At the elbow of a small robot arm, this piece passes the levelling motion from a rod behind it to a rod in front, so that the claw stays level. With the elbow screw as datum, x forward and z up, the rear rod's screw is at (−36.5, 17.5) and the front rod's at (11, 17); all three are M2.5 screws held in the neighbouring links, on which this piece must turn freely, with the links running 0.2 mm from its inner face. The rods pull or push with up to 20 N if the arm is stalled, pupils rebuild it in class and must see which corner takes the front rod, whose end bears a small triangular mark, and 50 are needed a year.

Three pivots in one plane with forces in that same plane ask for a flat plate. It is 3 mm PLA, filament-printed flat and solid, so the rods' pull runs along the layers and never across them.

All three holes are drilled to 2.7 mm, as the screws are fixed in the neighbours and turn here. Each corner is a round of 4.2 mm radius, which leaves 2.85 mm of material about the hole.

Hollow arcs that touch the rounds join the corners: 75 mm radius along the top, 115 mm at the rear and 28 mm at the front. They take away material between the pivots without a sharp inner corner where a crack could start. The middle stays solid.

A triangular hole, 6.5 mm from the front pivot, points at that corner. It matches the rod's mark, so the piece can't easily be pinned on the wrong way round.

CAD program (build123d, mm):

```python
"""Triangle. Three round corners, joined by hollow arcs that touch them.

Drawn flat from the elbow screw's axis: x is forward, y is the brief's z (up), and z runs outward from the inner face.
"""

from math import acos, atan2, cos, degrees, dist, radians, sin
from build123d import *

T = 3  # the plate's thickness
EDGE = 0.3  # chamfer on the mouths of holes and slots
PILOT_D = 2.1  # an M2.5 screw forms its thread in it
FREE_D = 2.7  # an M2.5 screw turns in it
REAR_PIVOT, FRONT_PIVOT = (-36.5, 17.5), (11, 17)  # the triangle's corners from the elbow
TRIANGLE_R, TRIANGLE_HOLLOWS = 4.2, (75, 115, 28)  # top, rear and front edge
MARK_R = 2.2  # the triangular holes that pair the front rod with its corner


def toward(start, length, angle):
    return (start[0] + length * cos(radians(angle)), start[1] + length * sin(radians(angle)))


def outline(*corners):
    """A polygon through (x, y) or (x, y, corner radius)."""
    with BuildSketch(mode=Mode.PRIVATE) as shape:
        with BuildLine():
            Polyline(*[c[:2] for c in corners], close=True)
        make_face()
        for x, y, radius in (c for c in corners if len(c) == 3):
            fillet(shape.vertices().sort_by_distance((x, y, 0))[0], radius)
    return shape.sketch


def holes(d, *places):
    with Locations(*places):
        Circle(d / 2, mode=Mode.SUBTRACT)


def mark(place, angle):
    """A triangular hole that points along angle."""
    add(outline(*[(*toward(place, MARK_R, angle + 120 * k), 0.3) for k in range(3)]), mode=Mode.SUBTRACT)


def plate(profile, thickness=T, entries=(0,)):
    """A flat print with chamfered holes and slots. Pilot holes are chamfered only on the faces that screws enter, at the heights in entries."""
    with BuildPart(mode=Mode.PRIVATE) as piece:
        extrude(profile, amount=thickness, dir=(0, 0, 1))
        mouths = [edge for face in piece.faces().filter_by(Plane.XY) for wire in face.inner_wires() for edge in wire.edges()]
        is_pilot = lambda edge: edge.is_closed and round(2 * edge.radius, 1) == PILOT_D
        chamfer([edge for edge in mouths if not is_pilot(edge) or round(edge.center().Z) in entries], EDGE)
    return piece.part


corners, touches = [FRONT_PIVOT, REAR_PIVOT, (0, 0)], []
for a, b, radius in zip(corners, corners[1:] + corners[:1], TRIANGLE_HOLLOWS):
    way, lean = degrees(atan2(b[1] - a[1], b[0] - a[0])), degrees(acos(dist(a, b) / 2 / (radius + TRIANGLE_R)))
    touches.append((toward(a, TRIANGLE_R, way - lean), toward(b, TRIANGLE_R, way + 180 + lean)))
with BuildSketch() as profile:
    with BuildLine():
        for (start, end), (following, _), radius in zip(touches, touches[1:] + touches[:1], TRIANGLE_HOLLOWS):
            hollow = RadiusArc(start, end, radius)
            TangentArc(end, following, tangent=hollow % 1)
    make_face()
    holes(FREE_D, *corners)
    mark(toward(FRONT_PIVOT, 6.5, 205), 25)
with BuildPart() as triangle:
    add(plate(profile.sketch))

result = triangle.part
```
